A breaker on a truck must close the front opening of its cubicle. Its frame is narrower than the opening, so a guard is needed for the gap on the right. Widths are from the breaker's middle, heights from the rail, depths from the front of the cubicle's locking slots.

- Close the gap from the frame's side, at 290 mm, out to 319 mm, from 80 to 629 mm high.
- The frame's side has M6 threads 70 mm deep, at 105 and 410 mm high.
- The frame's roof juts out to 294 mm, between 484 and 487 mm high.
- Above the roof, a top shield lies behind the guard with its front face 56 mm deep. M6 screws join them 302 mm from the middle, at 503 and 618 mm high. They also clamp a small bracket onto the guard's front.
- The breaker is for 12 kV. Its frame is earthed, and a metal guard must be earthed to it.
- Yearly number: 800. Indoor use.

This is a cover, 29 mm wide and over half a metre high, that carries little load. Folded sheet suits it: 2 mm DC01, laser cut, bent and powder coated.

The section is a Z. The inner flange runs 28 mm back along the frame's side and takes the two M6 screws in 6.6 mm holes. Toothed washers under their heads cut through the coating and earth the strip to the frame. The outer flange runs 44 mm forward with its outside at 319 mm, so it forms the edge of the closed width. It also keeps the long free edge straight, which a flat 2 mm strip would not do.

Above the roof the panel widens inward to 285 mm from the middle and overlaps the top shield, so no slit is left between them. Two 6.6 mm holes there take the common screws.

Where the roof juts out, the panel is notched to leave 1 mm beside the roof and 1 mm above it. The strip can then be pushed on from the side after the frame is painted. Beside the frame the panel ends 6 mm below the roof, which leaves a hole of 5 by 6 mm, too small for a finger.

The model, in OpenSCAD:

```openscad
// Right strip. x = 0 is the breaker's middle. y runs back from 10 mm in front
// of the locking slots, and z runs up from 4 mm below the rail.

$fn = 96;

RAIL_Z = 4;
HEIGHT = RAIL_Z + 637;
FRONT_HALF = 319;
FRAME_HALF = 294;
CHEEK_X = 290;
FRAME_TOP = 491;
GUARD_T = 2;
SHIELD_Y = 66;
SHIELD_SCREWS = [[302, 507], [302, 622]];  // x, z
STRIP_SCREWS = [[80, 109], [80, 414]];     // y, z

t = GUARD_T;
face = SHIELD_Y - GUARD_T;
eps = 0.1;

function arc(centre, r, from, to, steps = 24) =
    [for (k = [0 : steps])
        let (a = from + (to - from) * k / steps)
        centre + r * [cos(a), sin(a)]];

// The section of a folded sheet, its outer corner at the origin and its legs
// along +x and +y; the inside radius is one thickness.
module folded(t, a, b) {
    polygon(concat(
        [[a, 0], [a, t]],
        arc([2 * t, 2 * t], t, 270, 180),
        [[t, b], [0, b]],
        arc([2 * t, 2 * t], 2 * t, 180, 270)
    ));
}

// Extrudes a (y, z) profile along x.
module pad_x(start, end) {
    translate([start, 0, 0])
        rotate([90, 0, 90])
            linear_extrude(end - start) children();
}

// Extrudes an (x, z) profile along y.
module pad_y(start, end) {
    translate([0, end, 0])
        rotate([90, 0, 0])
            linear_extrude(end - start) children();
}

module pad_z(start, end) {
    translate([0, 0, start])
        linear_extrude(end - start) children();
}

module drill(d, spots) {
    for (p = spots)
        translate(p) circle(d = d);
}

module strip() {
    difference() {
        union() {
            // Flat face
            pad_y(face, SHIELD_Y)
                polygon([
                    [CHEEK_X + 2 * t, 58], [301, 58], [310, 70], [310, 84],
                    [FRONT_HALF - 2 * t, 84], [FRONT_HALF - 2 * t, HEIGHT - 3],
                    [291, HEIGHT - 3], [285, HEIGHT - 9],
                    [285, FRAME_TOP + 1], [FRAME_HALF + 1, FRAME_TOP + 1],
                    [FRAME_HALF + 1, 482], [CHEEK_X + 2 * t, 482]
                ]);

            // Outer flange
            pad_z(84, HEIGHT - 8)
                translate([FRONT_HALF, SHIELD_Y])
                    rotate(180)
                        folded(t, FRONT_HALF - 310, SHIELD_Y - 22);

            // Flange on the cheek
            pad_z(58, 482)
                translate([CHEEK_X, face])
                    folded(t, 300 - CHEEK_X, 92 - face);
        }

        // Sloped top of the cheek flange, its slope extended past both edges
        pad_x(CHEEK_X - eps, CHEEK_X + t + eps)
            polygon([
                [70 - 22 * eps, 482 + 20 * eps],
                [92 + 22 * eps, 462 - 20 * eps],
                [92 + 22 * eps, 482 + 20 * eps]
            ]);

        pad_x(CHEEK_X - eps, CHEEK_X + t + eps)
            drill(6.6, STRIP_SCREWS);
        pad_y(face - eps, SHIELD_Y + eps)
            drill(6.6, SHIELD_SCREWS);
    }
}

strip();
```
